Please design a robot's tray for a disinfectant bottle, its pump and a sliding supplies bin. Leaks must stay off the wiring underneath.

Datum: robot centre; x left, y backward, heights from the shelf it stands on.

- Shelf: radius 136, M3 threads at x 19.5 and 55.5, y ±85. A 15 mm hole at (-66, 92) takes a 10 mm drain tube from below.
- Bottle: 68 x 150 mm, centred at (-42, 29), 1 kg full, taken out backward.
- Pump: at (-42, -76), two holes 38 mm apart along y for 2.9 mm tapping screws.
- Bin: 71 x 208 mm, centred at (37.5, 4), 2 kg of load. It slides backward. A 2.5 mm tooth under its left half, rear face at y -46, must be caught after 150 mm. Its twin under the right half, front face at y 54, must pass freely. A 10 x 3 mm magnet in its front end, 8 mm above its bottom, holds it home.

Posts stand beyond x ±85. A door sill, 3 mm high, lies on the shelf's rear from radius 125 outward, within 29° of straight back. Ten a year.

Wells, runners, stops and a drain in one leak-free piece suit sintered PA12. Paint seals it, since sintered nylon is slightly porous.

The floor is 3 mm thick and the walls stand 12 mm above it. Bottle and pump have wells joined by a 40 mm gap, so either leak finds the same drain. Two 3 mm ribs lift the bottle and let liquid run beneath it. The rear wall drops to an 8 mm lip, over which the bottle is lifted. With the bottle in place, the wells hold only about 0.06 litre up to that lip, so a 7 mm drain takes the rest into a socket for the tube. The tube has 0.3 mm of play there, and is glued in all round to hold and seal it.

The bin slides on two runners, 3 mm high. The shelf screws' heads, 1.7 mm high, lie between them, under the bin. A low bar at the rear catches the bin's tooth, and the bin is lifted over it to come out. Once drawn more than 103 mm, the bin's centre is past the runners' ends, and it tips on to the door sill, 3 mm lower. At the stop its centre is 46 mm past them, so a hand must steady it. A post in front holds the matching magnet. The pump stands on 8 mm bosses.

CAD program (CadQuery, mm):

```python
"""Drip tray. Here z counts from the floor: the shelf's upper face is at z = 209."""

import cadquery as cq

WALL = 3
TANK_DECK_Z = 209
TRAY_Z = TANK_DECK_Z + WALL
TANK, TANK_AT, TRAY_WALL, TRAY_LIP = (68, 150, 104), (-42, 29), 12, 8
DRAIN_AT = (-66, 92)
DRAIN_D = 10
DRAIN_BORE = 7
DRAIN_SOCKET = 10
PUMP_AT, PUMP_EARS, PUMP_BOSS = (-42, -76), 38, 8
BIN, BIN_AT, RUNNER_H = (71, 208, 125), (37.5, 4), 3
BIN_MAGNET_Z = 8
TRAY_SCREWS = [(BIN_AT[0] + x, y) for x in (-18, 18) for y in (-85, 85)]
CLEAR = {2.2: 2.6, 2.5: 2.9, 2.9: 3.4, 3: 3.4, 3.5: 4, 4: 4.5, 5: 5.5, 8: 9}  # clearance holes
PILOT = {2.2: 1.7, 2.9: 2.3, 3.5: 2.8}  # for tapping screws in nylon
SIDES = (1, -1)

PUMP_SEATS = [(PUMP_AT[0], PUMP_AT[1] + s * PUMP_EARS / 2) for s in SIDES]


def cylinders(points, z, d, length):
    """Upright cylinders that reach down from z."""
    return cq.Workplane("XY", origin=(0, 0, z)).pushPoints(points).circle(d / 2).extrude(-length)


def block(x0, x1, y0, y1, z0, z1):
    return cq.Workplane("XY").box(x1 - x0, y1 - y0, z1 - z0, centered=False).translate((x0, y0, z0))


def pad(centre, z, size, corner, height):
    return (
        cq.Workplane("XY", origin=(*centre, z))
        .box(size[0], size[1], height, centered=(True, True, False))
        .edges("|Z")
        .fillet(corner)
    )


x0, x1 = TANK_AT[0] - TANK[0] / 2 - 0.5, TANK_AT[0] + TANK[0] / 2 + 0.5
y0, y1 = TANK_AT[1] - TANK[1] / 2 - 0.5, TANK_AT[1] + TANK[1] / 2 + 0.5
left, right, stop = BIN_AT[0] - BIN[0] / 2 - 0.4, BIN_AT[0] + BIN[0] / 2 + 0.4, BIN_AT[1] - BIN[1] / 2

home_magnet = (
    cq.Workplane("XZ", origin=(BIN_AT[0], stop, TRAY_Z + RUNNER_H + BIN_MAGNET_Z))
    .circle(10.2 / 2)
    .extrude(3)
)

tray = (
    block(x0 - WALL, right + WALL, stop - WALL, y1 + WALL, TANK_DECK_Z, TRAY_Z + TRAY_WALL)
    .edges("|Z")
    .fillet(3)
    .cut(pad((TANK_AT[0], (y0 + y1) / 2), TRAY_Z, (x1 - x0, y1 - y0), 3, TRAY_WALL))
    .cut(pad((TANK_AT[0], (stop + y0 - WALL) / 2), TRAY_Z, (x1 - x0, y0 - WALL - stop), 3, TRAY_WALL))
    # the two wells drain into each other
    .cut(block(TANK_AT[0] - 20, TANK_AT[0] + 20, y0 - WALL, y0, TRAY_Z, TRAY_Z + TRAY_WALL))
    .cut(block(x1 + WALL, left - WALL + 0.5, stop, y1, TRAY_Z, TRAY_Z + TRAY_WALL))
    # lane of the bin
    .cut(block(left, right, stop, y1 + WALL, TRAY_Z + RUNNER_H, TRAY_Z + TRAY_WALL))
    .cut(block(left + 6, right - 6, stop, y1 + WALL, TRAY_Z, TRAY_Z + RUNNER_H))
    # the bin's out-stop
    .union(block(BIN_AT[0], right, y1 - 0.5, y1 + WALL, TRAY_Z, TRAY_Z + RUNNER_H))
    .union(block(BIN_AT[0] - 8, BIN_AT[0] + 8, stop - 5, stop, TANK_DECK_Z, TRAY_Z + RUNNER_H + 2 * BIN_MAGNET_Z))
    .cut(home_magnet)
    # the tank is lifted over this lip
    .cut(block(x0, x1, y1 - 3, y1 + WALL, TRAY_Z + TRAY_LIP, TRAY_Z + TRAY_WALL))
)

for side in SIDES:  # ribs, so that a spill runs under the tank to the drain
    tray = tray.union(pad((TANK_AT[0] + side * 14, TANK_AT[1]), TRAY_Z, (WALL, TANK[1] - 24), 1, RUNNER_H))

result = (
    tray.union(cylinders([DRAIN_AT], TANK_DECK_Z, DRAIN_D + 4, DRAIN_SOCKET))
    .cut(cylinders([DRAIN_AT], TANK_DECK_Z, DRAIN_D + 0.3, DRAIN_SOCKET))
    .cut(cylinders([DRAIN_AT], TRAY_Z, DRAIN_BORE, WALL))
    .union(cylinders(PUMP_SEATS, TRAY_Z + PUMP_BOSS, 9, PUMP_BOSS))
    .cut(cylinders(PUMP_SEATS, TRAY_Z + PUMP_BOSS, PILOT[2.9], PUMP_BOSS))
    .cut(cylinders(TRAY_SCREWS, TRAY_Z, CLEAR[3], WALL))
)
```
